It keeps a rocking wheel arm from sliding off its shaft on a warehouse robot.

- Shaft: 30 mm in diameter, flat end with a 1 mm chamfer and a central M10 thread. One M10 socket screw, 25 mm long, holds this part against the end; the thread is 24 mm deep.
- Arm: a bronze bush with a flange 46 mm across runs on the shaft. It ends 0.3 mm short of the shaft's end and may touch this part as the arm rocks by a few degrees.
- Side force: up to 1.5 kN outward in a hard turn.
- The play of 0.3 mm must not depend on how hard the screw is tightened.
- Indoors, occasional damp.
- 400 a year.

The screw clamps this part against the shaft's end, and the shaft's length alone sets the play. A plain flat disc therefore does the job, with no step to machine. I laser-cut it from S235 plate, deburr it and plate it with zinc.

It is 46 mm across, the same as the bush's flange, so the bronze bears over its whole face. The hole is 11 mm for the M10 screw.

The rim overhangs the shaft by 8 mm. The arm pushes the disc away from the shaft's end, so only the screw's head, 16 mm across, holds it back. A force of 1.5 kN acts about 11.5 mm outside the head's edge, which is a circle 50 mm long. At 5 mm thick the bending stress is 1,500 × 11.5/(50 × 5²/6) = 83 MPa, about a third of the 235 MPa at which the plate yields, so the disc stays flat under the bush. Five millimetres also leaves 20 mm of the screw in the shaft, twice its diameter.

The part in build123d (millimetres):

```python
"""Pivot cap."""

from functools import cache
from build123d import *

LOW = (Align.CENTER, Align.CENTER, Align.MIN)
CLEAR = {3: 3.4, 4: 4.5, 5: 5.5, 6: 6.6, 8: 9, 10: 11}  # clearance holes, ISO 273 medium
THIN = 5
CAP_D = 46
PIVOT_THREAD = 10


def rod(d, z0, z1, mode=Mode.ADD, at=((0, 0),)):
    with Locations(*[(x, y, min(z0, z1)) for x, y in at]):
        Cylinder(d / 2, abs(z1 - z0), align=LOW, mode=mode)


def annulus(bore, outside, z0, z1):
    with BuildPart() as body:
        rod(outside, z0, z1)
        rod(bore, z0, z1, Mode.SUBTRACT)
    return body.part


@cache
def make_pivot_cap():
    return annulus(CLEAR[PIVOT_THREAD], CAP_D, 0, THIN)


result = make_pivot_cap()
```
